Under the nose of a small quadcopter the lower deck needs a foot and a bumper, because the craft lands on its belly and slides. Datum: midway between the two nose screws, y forward.

- M3 screws at x = ±16 mm pass up through this part and the 2.5 mm deck into standoffs. Their heads, 1.65 mm high, are what the nose stands on.
- The tail stands 158 mm behind on the same heads, under a lip of its own that is always as thick as this one, so the deck lies level.
- Other screw heads under the deck project up to 2.15 mm from it. They must stay at least 1 mm off flat ground.
- The deck's nose is 40.4 mm wide and reaches 15.4 mm forward. Its edge must not take the scrapes.
- The deck has a central window from 1.1 to 10.5 mm forward, up to 9.5 mm wide, to be left open.
- Flying mass 0.7 kg; grit and wet grass.
- One per craft, 1,000 a year.

Thickness follows from the ground clearance. The nose rests on 1.65 mm heads, so a 2 mm lip lifts the tallest other head to 2 + 1.65 - 2.15 = 1.5 mm above the ground. A 1 mm lip would leave 0.5 mm and fail.

The part is a flat wear piece, so it is routed from phenolic laminate in one set-up, with two 3.2 mm holes. Its outline follows the deck's nose but stands about 1 mm proud at the front and sides, so it meets the ground or a kerb before the deck's edge does. It is cheap to replace, as two screws free it. The window repeats the deck's own. Behind the screws the lip stops, since the tail has its own.

CAD program (CadQuery, mm):

```python
"""Front lip. The nose points to -y, and the brief's datum lies at y = -72; z runs up from the underside."""

import math

import cadquery as cq

LIP_T = 2
M3_CLEAR = 3.2
NOSE_POST = (16, -72)
NOSE_WINDOW = [(0, -82.6, 2), (3.2, -81.6, 1.2), (5, -74.4, 1.2), (0, -73, 2)]
FRONT_LIP = [(0, -88.2, 12), (6.2, -86.8, 1.5), (8.7, -88.7, 2), (19.4, -85.5, 12), (21.5, -71.4, 3), (16, -66.6, 2),
             (10, -68, 2), (9, -71, 2)]


def outline(corners):
    """A closed outline with rounded corners."""
    points = [cq.Vector(x, y) for x, y, _ in corners]
    arcs = []
    for i, (x, y, r) in enumerate(corners):
        corner = points[i]
        back = (points[i - 1] - corner).normalized()
        ahead = (points[(i + 1) % len(points)] - corner).normalized()
        half_angle = back.getAngle(ahead) / 2
        setback = r / math.tan(half_angle)
        middle = corner + (back + ahead).normalized() * (r / math.sin(half_angle) - r)
        arcs.append([(p.x, p.y) for p in (corner + back * setback, middle, corner + ahead * setback)])

    start, middle, end = arcs[0]
    sketch = cq.Workplane("XY").moveTo(*start).threePointArc(middle, end)
    for start, middle, end in arcs[1:]:
        sketch = sketch.lineTo(*start).threePointArc(middle, end)
    return sketch.close()


def symmetric(half):
    return outline(half + [(-x, y, r) for x, y, r in reversed(half) if x])


def pair(at):
    return [at, (-at[0], at[1])]


lip = (
    symmetric(FRONT_LIP).extrude(LIP_T)
    .cut(symmetric(NOSE_WINDOW).extrude(LIP_T))
    .faces(">Z").workplane(origin=(0, 0, 0))
    .pushPoints(pair(NOSE_POST))
    .hole(M3_CLEAR)
)

result = lip
```
